This part sits inside a glider's thin fuselage and holds the left wing's two joining tubes and its latch. At 4 g it passes 17 N of lift into the body.

Zero is the front tube's axis on the fuselage centreline; x is left, y aft, z up. Both tubes are 7 mm across, the second at y = 30.5. The wall's inner face is at x = 13.8; it is 1.2 mm thick, with 9.8 mm holes on both tube axes. The wing's latch tongue is 14 mm wide and 2.5 thick, centred at y = 61 with its underside at z = -11.8. Its barb hangs 1.2 lower and faces outboard at x = 11.6. Cable needs the wall clear from y = 83, between z = -11 and 0. Side screws, 2.2 × 9.5, enter at y = 22 and 84, z = -24, where the wall's inner face is at x = 27.6 and 26.1. Stay left of the centreline. Yearly need: 20,000.

Everything this seat touches lies along x: tubes, latch and screws. I therefore injection-mould it in ABS with that as the draw direction, and sleeves, window and bosses all release together.

A 1.8 mm plate lies against the wall. Two sleeves run from x = 1 to 14.9 and hold the tubes in 7.2 mm bores, which open slightly toward the centreline for draft. Their 9.6 mm spigots enter the wall's holes, so lift goes into the wall directly and the screws only hold the seat in place.

The latch window is 14.8 mm wide. Its sill stands 1.1 mm above the barb's lowest edge, and the plate's back face leaves the barb 0.4 mm of play. A 0.8 mm chamfer helps the tongue ride up. The plate's upper part stops at y = 80 to leave the cable's opening free.

Two bosses, joined by a rib, reach the side wall. Only their last 7 mm has the 1.7 mm screw pilot; behind that they are cored wider to avoid thick plastic.

The model, in CadQuery:

```python
"""Left wing seat. Lies inside the recess's floor, which is the wall from x = 13.8 to 15, and two spigots find the holes there: sleeves for the joiners, the latch's catch, and bosses for two side screws.
Drawn in the fuselage's own frame, with y from the spinner's tip and z from the thrust line: the brief's zero lies at (0, 308, 20)."""

import cadquery as cq

DRAFT = 1.0
WALL = 1.2  # even from nose to tail, by the parison's wall programme
HULL = [  # station, half width, top, bottom, height of the widest line, fullness
    (41, 21.3, 21.3, -21.3, 0, 2.0),
    (65, 23.8, 33, -33, -1, 2.2),
    (85, 25.3, 41, -38, -2, 2.35),
    (110, 26.8, 48, -41, -3, 2.45),
    (150, 28.5, 56, -42, -3, 2.5),
    (200, 29.5, 60, -42, -3, 2.5),
    (250, 30, 61, -40, -2, 2.5),
    (300, 30, 58, -37.5, 0, 2.5),
    (330, 29.5, 55, -36, 0, 2.5),
    (400, 27.8, 46, -33, 0, 2.5),
    (470, 25, 36, -30, 0, 2.5),
    (550, 21.3, 26, -28, -1, 2.5),
    (650, 17, 17.5, -26, -4, 2.5),
    (750, 14, 13.5, -25, -6, 2.5),
    (800, 12.6, 12.5, -24.5, -6, 2.5),
    (858, 12.4, 12, -24, -6, 2.5),
    (882, 16.7, 12, -23.5, -1, 2.1),
    (936, 16.7, 11, -23, -1, 2.1),
    (962, 9, 8, -21, -4, 2.0),
]
LAND_DEPTH = 0.7
TRAY_LAND_DEPTH = 1.4  # deeper dimples at other screws of the fuselage; not used by this seat
TRAY_SCREWS = [(98, -17), (141, -17), (212, -17)]
SEAT_SCREWS = [(330, -4), (392, -4)]
SCREW_PILOT = 1.7
WING_BASE = 8
RECESS_FLOOR = 15
JOINER_D = 7
JOINER_Z = 20
JOINER_PLAY = 0.2
SPIGOT_D = 9.6
SLEEVE_START = 1
MAIN_JOINER, FRONT_JOINER = (338.5, 326), (308, 200)  # station, outer end of the socket
LEAD_WINDOW = (391, 421, 9, 20)
LATCH_Y = 369
LATCH_TONGUE = 14
LATCH_UP = 0.2
SILL_CHAMFER = 0.8
SEAT_PLATE, SEAT_THREAD = 1.8, 7


def row_at(table, s):
    """The values at s on curves that pass through the table's rows and never overshoot them."""
    rates = [[(v - u) / (b[0] - a[0]) for u, v in zip(a[1:], b[1:])] for a, b in zip(table, table[1:])]
    slopes = [rates[0], *([2 * p * q / (p + q) if p * q > 0 else 0 for p, q in zip(a, b)] for a, b in zip(rates, rates[1:])), rates[-1]]
    k = max(0, min(len(table) - 2, sum(row[0] <= s for row in table) - 1))
    h = table[k + 1][0] - table[k][0]
    t = (s - table[k][0]) / h
    return [(1 + 2 * t) * (1 - t) ** 2 * a + t * (1 - t) ** 2 * h * p + t * t * (3 - 2 * t) * b + t * t * (t - 1) * h * q
            for a, b, p, q in zip(table[k][1:], table[k + 1][1:], slopes[k], slopes[k + 1])]


def hull_width(y, z, inset=0.0):
    """Half the fuselage's width at a station and height."""
    half, top, bottom, mid, n = row_at(HULL, y)
    high = (top - mid if z > mid else mid - bottom) - inset
    return (half - inset) * max(1 - (abs(z - mid) / high) ** n, 0) ** (1 / n)


def land_x(y, z):
    """The floor of the dimple under a side screw."""
    return round(hull_width(y, z) - (TRAY_LAND_DEPTH if (y, z) in TRAY_SCREWS else LAND_DEPTH), 1)


JOINER_HOLES = [(y, JOINER_Z) for y, _ in (MAIN_JOINER, FRONT_JOINER)]
SEAT_FACE = RECESS_FLOOR - WALL
SEAT_BACK = SEAT_FACE - SEAT_PLATE


def joiner_sleeve():
    """Along x from the centreline. Its outer end is a spigot, and both mouths have a lead-in."""
    bore, spigot, end, edge = (JOINER_D + JOINER_PLAY) / 2, SPIGOT_D / 2, RECESS_FLOOR - 0.1, 0.3
    side = [(SLEEVE_START, bore + 0.12 + edge), (SLEEVE_START, bore + 1.5), (SEAT_BACK, bore + 1.7), (SEAT_BACK, spigot), (end - edge, spigot), (end, spigot - edge),
            (end, bore + edge), (end - edge, bore), (SEAT_BACK, bore), (SLEEVE_START + edge, bore + 0.12)]
    return cq.Workplane("XY").polyline(side).close().revolve(360, (0, 0, 0), (1, 0, 0))


front, rear, low = FRONT_JOINER[0] - 9, LEAD_WINDOW[0] - 3, SEAT_SCREWS[0][1] - 4
bore, sill, gap = (JOINER_D + JOINER_PLAY) / 2, WING_BASE + LATCH_UP - 0.1, LATCH_TONGUE / 2 + 0.4
outline = [(front, low), (SEAT_SCREWS[1][0] + 5, low), (SEAT_SCREWS[1][0] + 5, 2), (rear, 6), (rear, 21), (MAIN_JOINER[0] + 8, JOINER_Z + 8), (front, JOINER_Z + 8)]
seat = (
    cq.Workplane("YZ", origin=(SEAT_BACK, 0, 0))
    .polyline(outline).close().extrude(SEAT_PLATE)
    .edges("|X").fillet(2)
    .moveTo(LATCH_Y, (sill + WING_BASE + 7) / 2).rect(2 * gap, WING_BASE + 7 - sill).cutBlind(SEAT_PLATE)
    .pushPoints(JOINER_HOLES).circle(bore).cutBlind(SEAT_PLATE)
)

lead_in = [(SEAT_FACE - SILL_CHAMFER, sill), (SEAT_FACE, sill), (SEAT_FACE, sill - SILL_CHAMFER)]
seat = seat.cut(cq.Workplane("XZ", origin=(0, LATCH_Y, 0)).polyline(lead_in).close().extrude(gap, both=True))

for y, z in JOINER_HOLES:
    seat = seat.union(joiner_sleeve().translate((0, y, z)))

(y0, z), (y1, _) = SEAT_SCREWS
rib = cq.Workplane("YZ", origin=(SEAT_FACE, (y0 + y1) / 2, z)).rect(y1 - y0, 1.3).extrude(7, taper=DRAFT)
seat = seat.union(rib)

along_x = cq.Vector(1, 0, 0)
for y, z in SEAT_SCREWS:
    reach = land_x(y, z) - WALL
    face, back = cq.Vector(SEAT_FACE, y, z), cq.Vector(SEAT_BACK, y, z)
    seat = (
        seat.union(cq.Workplane(obj=cq.Solid.makeCone(2.7, 2.45, reach - SEAT_FACE, face, along_x)))
        .cut(cq.Workplane(obj=cq.Solid.makeCone(1.4, 1.25, reach - SEAT_BACK - SEAT_THREAD, back, along_x)))
        .cut(cq.Workplane(obj=cq.Solid.makeCylinder(SCREW_PILOT / 2, reach, back, along_x)))
    )

result = seat
```
